On each side of a hardened planet gear a washer keeps the gear's face off the steel cheek of its carrier. The gear is 8.4 mm wide in a 10.2 mm gap and needs 0.2 to 0.4 mm of end play in all; it turns at 675 rpm on a 4.01 mm pin, its 8 mm needle bearing lies 0.2 mm below the face, in a bore whose chamfer opens to 8.6 mm diameter, and a sun gear passes 6.8 mm from the pin's axis. The teeth are straight, so there is hardly any thrust; everything runs in grease, and 10,800 pieces a year are needed.

Hardly any thrust but constant rubbing between two steels calls for a soft bearing metal, so I choose phosphor bronze. At 10,800 a year it is stamped from strip, hole and outline in one stroke of a compound die, so that they stay concentric, and then tumbled to take off the burr.

The thickness sets the end play: 10.2 − 8.4 − 2 × 0.76 = 0.28 mm. The outside is 10 mm. It must be more than 8.6 mm to rest on the gear's face and not drop into the recess over the bearing, and 5 mm of radius stays 1.8 mm clear of the sun.

With a 4.2 mm hole it turns freely on the pin and slips over it easily at assembly. Both faces are plain, so it cannot be fitted the wrong way round.

The model, in CadQuery:

```python
"""Thrust washer."""

import cadquery as cq

WASHER_D, WASHER_BORE, WASHER_T = 10, 4.2, 0.76

result = (
    cq.Workplane("XY")
    .circle(WASHER_D / 2)
    .circle(WASHER_BORE / 2)
    .extrude(WASHER_T)
)
```
